A cable chain follows a carriage along its bed. Its moving end lies beside the carriage plate and lower, and needs a connection to it.

- Datum: the plate's upper long edge.
- In the plate's top: two M6 threads, 14 mm deep, 36 mm apart along the edge and 28 mm in from it.
- The chain's end piece has a level top face 63.5 mm below the datum, with its centre line 53 mm outside the edge. Two M6 threads sit 34 mm apart across the chain, midway between the plate's two threads.
- The chain is 66 mm wide.
- Table arms pass 48 mm above the plate.
- Chain and cables weigh about 9 kg; allow 90 N in any direction, reversing with each stroke.
- Indoors, oily dust.
- 30 a year.

The two faces are level, parallel and 63.5 apart, so one strip of sheet bent to a Z joins them without a weld.

It is 60 wide and 4 thick. The worst load is 90 N upward, 81 from the upper screws, which makes 7.3 N m. Beside their holes the section modulus is 46.8 x 4² / 6 = 125 mm³, so the stress is 58 MPa, low enough for S235 under reversing load.

The upright web stands 8 clear of the plate's edge. The lower flange lies on the chain's end piece and reaches its far side. Both bends have a 4 inside radius, and the holes lie on flat metal. All four are 6.6, and their screws go in from above. Flange and screw heads stand 10 above the plate, well below the arms.

The blank is laser-cut, bent and zinc-plated.

The part in CadQuery (millimetres):

```python
"""Chain bracket.

The plate's upper long edge runs along x at y = -540, z = 621.5, and the chain lies toward -y. x = 0 is midway between the plate's two threads.
"""

import cadquery as cq

SIDES = (-1, 1)
CLEAR = {4: 4.5, 5: 5.5, 6: 6.6, 8: 9, 10: 11, 12: 13.5, 16: 17.5, 20: 22}  # ISO 273 clearance holes
GRIND = 0.5  # taken off each seating face
GIRDER = 350
GIRDER_BOTTOM = 175
GIRDER_TOP = GIRDER_BOTTOM + GIRDER
BLOCK_H = 48
BEDDING_T = 4
PAD_T = 20
RAIL_Z = GIRDER_TOP + PAD_T + BEDDING_T
CARRIAGE_PLATE = 25
CARRIAGE_T, CARRIAGE_Z = CARRIAGE_PLATE - GRIND, RAIL_Z + BLOCK_H
CARRIAGE_TOP = CARRIAGE_Z + CARRIAGE_T
CHAIN_W, CHAIN_H, CHAIN_R, CHAIN_Y = 66, 40, 75, -593
CHAIN_SCREWS = 34
TRAY_TOP = 368
CHAIN_Z = TRAY_TOP + CHAIN_H / 2
CHAIN_TOP = CHAIN_Z + 2 * CHAIN_R + CHAIN_H / 2
TOW_W, TOW_T, TOW_SCREWS, TOW_SCREW_Y, TOW_WEB_Y = 60, 4, 36, -512, -550

TOW_SCREW_AT = [(k * TOW_SCREWS / 2, TOW_SCREW_Y) for k in SIDES]
CHAIN_SCREW_AT = [(0, CHAIN_Y + k * CHAIN_SCREWS / 2) for k in SIDES]
thickness = TOW_T
bend = TOW_T
width = TOW_W

front, back = TOW_SCREW_Y + 14, CHAIN_Y - CHAIN_W / 2
web_front, web_back = TOW_WEB_Y + thickness / 2, TOW_WEB_Y - thickness / 2
outline = [
    (front, CARRIAGE_TOP + thickness),
    (web_back, CARRIAGE_TOP + thickness),
    (web_back, CHAIN_TOP + thickness),
    (back, CHAIN_TOP + thickness),
    (back, CHAIN_TOP),
    (web_front, CHAIN_TOP),
    (web_front, CARRIAGE_TOP),
    (front, CARRIAGE_TOP),
]
at_web = cq.selectors.BoxSelector(
    (-1, web_back - 1, CHAIN_TOP - 1), (1, web_front + 1, CARRIAGE_TOP + thickness + 1)
)

part = cq.Workplane("YZ").polyline(outline).close().extrude(width / 2, both=True)

# inside of the bends, then outside
part = part.edges("|X").edges(at_web).edges("not (>Z or <Z)").fillet(bend)
part = part.edges("|X").edges(at_web).edges(">Z or <Z").fillet(bend + thickness)

for top, places in [(CARRIAGE_TOP + thickness, TOW_SCREW_AT), (CHAIN_TOP + thickness, CHAIN_SCREW_AT)]:
    part = part.cut(
        cq.Workplane("XY", origin=(0, 0, top))
        .pushPoints(places)
        .circle(CLEAR[6] / 2)
        .extrude(-(thickness + 1))
    )

result = part
```
